Between a robot's gear set and its forearm tube sits this ring, which passes on 2,100 N m of torque and, in an emergency stop, 9,400 N m of tilt. Heights count from the gear carrier's face toward the forearm. The carrier is 180 mm across, with twelve M10 threads on 156 mm from 15°; round it a bearing's inner ring must be clamped through a shim, 180 to 195 mm across, whose face is at −12.5. The forearm's 232 mm flange seats at 25, with a spigot 128 mm across and 5 long and twelve M10 on 205 mm from 0°. A 55 mm cable sleeve seats at 19, with four M5 on 72 mm from 45°. A fixed cap, 225 mm in bore, ends at −6 and has a notch 10 mm wide at 90°, which a flat gauge lines up with one in the ring at zero; yearly need 300.

Two bolt circles have to fit in 25 mm of height, so the carrier's screws sink into the ring and the forearm's thread into it from the same side. The counterbores are 11 mm deep and leave 14 mm under the heads.

In the emergency stop the tilt pulls the worst carrier screw with 4 × 9,400 / (12 × 0.156) = 20 kN. A class 12.9 M10 keeps about 45 kN. Steel C45 gives the forearm's threads strength in little depth, and the ring is turned from a sawn slice of round bar.

A collar, 195 mm outside and 180 mm inside, reaches back over the carrier. It centres the ring there, in a bore turned to H7, and ends 0.03 mm beyond the shim's face, so it clamps the bearing before the ring seats.

The 232 mm rim ends at −5, 1 mm clear of the fixed cap. In front, a 128 mm recess takes the forearm's spigot, and its floor carries the sleeve's flange. A notch in the rim serves for setting zero. The forearm's thread at 90° lies over its inner end, so the forearm's twelve holes have 19 mm of thread. With 21 mm, the drill point would leave only 0.2 mm of metal to this notch and might break through; 19 mm leaves 2 mm.

CAD program (build123d, mm):

```python
"""Forearm ring."""

from collections import namedtuple
from math import acos, cos, radians, sin, tan
from build123d import *

LEAD = 0.8  # lead-in chamfer of pilots and seats
NIP = 0.03  # by which a cap or collar on its shim stands off its joint face before the screws are drawn
NOTCH_WIDTH, NOTCH_DEPTH = 10, 4  # at zero, a flat gauge enters a notch on either side of each joint
PITCH = {3: 0.5, 4: 0.7, 5: 0.8, 6: 1, 8: 1.25, 10: 1.5, 12: 1.75, 16: 2, 20: 2.5, 24: 3}
TAP_DRILL = {3: 2.5, 4: 3.3, 5: 4.2, 6: 5, 8: 6.8, 10: 8.5, 12: 10.2, 16: 14, 20: 17.5, 24: 21}
CLEARANCE = {3: 3.4, 4: 4.5, 5: 5.5, 6: 6.6, 8: 9, 10: 11, 12: 13.5, 16: 17.5, 20: 22}
COUNTERBORE = {5: 10, 6: 11, 8: 14.5, 10: 18, 16: 26}
DRILL_POINT = 140
RUN_OUT = 2.5
X = Vector(1, 0, 0)
Y = Vector(0, 1, 0)
Z = Vector(0, 0, 1)


def facing(at, axis, across=None):
    return Plane(origin=at, z_dir=axis, x_dir=across or (Y if abs(Vector(axis).X) > 0.9 else X))


def spaced(count, first=0):
    return tuple(first + 360 * k / count for k in range(count))


def polar(radius, angle):
    return radius * cos(radians(angle)), radius * sin(radians(angle))


def on(plane, points, z=0):
    return [plane.from_local_coords((x, y, z)) for x, y in points]


def circle_of(diameter, angles):
    return tuple(polar(diameter / 2, a) for a in angles)


def corners(x, y):
    return (x, y), (-x, y), (-x, -y), (x, -y)


Reducer = namedtuple("Reducer", "carrier body flange length head seat bore case_m case_holes carrier_m carrier_holes cord")
REDUCER_4 = Reducer(180, 204, 276, 72, 41, 52, 73, 8, circle_of(258, spaced(12, 15)), 10, circle_of(156, spaced(12, 15)), 3)
ROLLER_AT = 13
ROLLER_SHAFT_SHOULDER = 195
SHIM_T = 0.5
SHIM_AT = ROLLER_AT - SHIM_T
Stage = namedtuple("Stage", "module wheel pinion hub pilot m circle bearing seal sleeve pinion_hub")
STAGE_4 = Stage(2, 82, 27, 112, 71, 6, 96, (65, 85, 10), (55, 72, 8), 55, 38)
REDUCER_4_X = 372
RING_D, RING_FRONT, RING_SCREWS = 232, 397, circle_of(205, spaced(12))
ROOT_SPIGOT = 128
ROOT_SPIGOT_LENGTH = 5
SLEEVE_4_SCREWS = circle_of(72, spaced(4, 45))


def rounded_edges(points):
    """The edges round corners (x, y) or (x, y, radius); the last leads back to the first corner."""
    spots, edges, ends = [Vector(*p[:2]) for p in points], [], []
    for k, corner in enumerate(spots):
        radius = points[k][2] if len(points[k]) > 2 else 0
        back, ahead = (spots[k - 1] - corner).normalized(), (spots[(k + 1) % len(spots)] - corner).normalized()
        if radius:
            half = acos(back.dot(ahead)) / 2
            ends.append((corner + back * (radius / tan(half)), corner + (back + ahead).normalized() * (radius / sin(half) - radius), corner + ahead * (radius / tan(half))))
        else:
            ends.append((corner,))
    for k, end in enumerate(ends):
        if len(end) == 3:
            edges.append(Edge.make_three_point_arc(*end))
        edges.append(Edge.make_line(end[-1], ends[(k + 1) % len(ends)][0]))
    return edges


def rounded(points):
    return Face(Wire(rounded_edges(points)))


def oblong(length, width, radius, x=0, y=0):
    return rounded([(x + u, y + v, radius) for u, v in corners(length / 2, width / 2)])


def turned(profile, plane=Plane.XY):
    """A profile of corners (radius, height) or (radius, height, blend), revolved about the plane's z."""
    return Solid.revolve(plane * (Plane.XZ * rounded(profile)), 360, Axis(plane.origin, plane.z_dir))


class Pocket(namedtuple("Pocket", "name plane length width depth radius", defaults=(11,))):
    """An oblong face or recess whose floor is the plane."""

    def solids(self):
        return [Solid.extrude(self.plane * oblong(self.length, self.width, self.radius), self.plane.z_dir * self.depth)]


class Holes(namedtuple("Holes", "name plane points d depth kind m thread pitch", defaults=("drill", 0, 0, 0))):
    """Holes down from the plane: drilled, flat-bottomed, reamed or tapped."""

    def solids(self):
        r = self.d / 2
        tip = 0 if self.kind == "flat" else r / tan(radians(DRILL_POINT / 2))
        mouth = [(r, -self.thread), (self.m / 2, -self.thread), (self.m / 2, 3)] if self.m else [(r, 3)]
        return [turned([(0, -self.depth - tip), (r, -self.depth), *mouth, (0, 3)], facing(p, self.plane.z_dir)) for p in on(self.plane, self.points)]


def tapped(name, plane, points, m, thread, run_out=RUN_OUT):
    return Holes(name, plane, points, TAP_DRILL[m], thread + run_out * PITCH[m], "tap", m, thread, PITCH[m])


def through(name, plane, points, m, depth):
    return Holes(name, plane, points, CLEARANCE[m], depth + 1)


def sunk(name, plane, points, m, depth):
    return Holes(name, plane, points, COUNTERBORE[m], depth, "flat")


def zero_notch(at, up, along, length):
    """A notch in a face that looks up, about a point of that face."""
    return Pocket("zero notch", facing(Vector(at) - up * NOTCH_DEPTH, up, along), length, NOTCH_WIDTH, NOTCH_DEPTH + 1, NOTCH_WIDTH / 2 - 0.5)


def machine(features):
    """Takes the features off the part that is being built."""
    add([solid for feature in features for solid in feature.solids()], mode=Mode.SUBTRACT, clean=False)


Lathe = namedtuple("Lathe", "outside inside")


def lathe_body(piece):
    inside = piece.inside or [(0, piece.outside[0][1]), (0, piece.outside[-1][1])]
    return turned([*piece.outside, *reversed(inside)])


def top(z):
    return Plane.XY.offset(z)


def band(d, low, high, c=0.5):
    """A diameter with both edges chamfered; a negative chamfer suits a bore."""
    return [(d / 2 - c, low), (d / 2, low + abs(c)), (d / 2, high - abs(c)), (d / 2 - c, high)]


def recess_below(d, mouth, floor):
    return [(d / 2 + LEAD, mouth), (d / 2, mouth + LEAD), (d / 2, floor)]


def recess_above(d, floor, mouth):
    return [(d / 2, floor), (d / 2, mouth - LEAD), (d / 2 + LEAD, mouth)]


RING_T = RING_FRONT - REDUCER_4_X
RING_FLOOR = RING_T - ROOT_SPIGOT_LENGTH - 1
COLLAR_END = -SHIM_AT - NIP
FOREARM_RING = Lathe([*band(ROLLER_SHAFT_SHOULDER, COLLAR_END, 0)[:2], (ROLLER_SHAFT_SHOULDER / 2, -5), *band(RING_D, -5, RING_T, 1.5)],
                     [*recess_below(REDUCER_4.carrier, COLLAR_END, 0), *band(STAGE_4.sleeve, 0, RING_FLOOR, -LEAD), *recess_above(ROOT_SPIGOT, RING_FLOOR, RING_T)])
FOREARM_RING_CUTS = [through("carrier screws", top(RING_T), REDUCER_4.carrier_holes, 10, RING_T), sunk("carrier screw heads", top(RING_T), REDUCER_4.carrier_holes, 10, 11),
                     tapped("forearm screws", top(RING_T), RING_SCREWS, 10, 19), tapped("sleeve screws", top(RING_FLOOR), SLEEVE_4_SCREWS, 5, 10), zero_notch((0, RING_D / 2, -5), -Z, Y, 24)]  # the drill point of the forearm's thread at 90 degrees leaves 2 mm to the notch
piece = FOREARM_RING
features = FOREARM_RING_CUTS

with BuildPart() as part:
    add(lathe_body(piece))
    if features:
        machine(features)

result = part.part
```
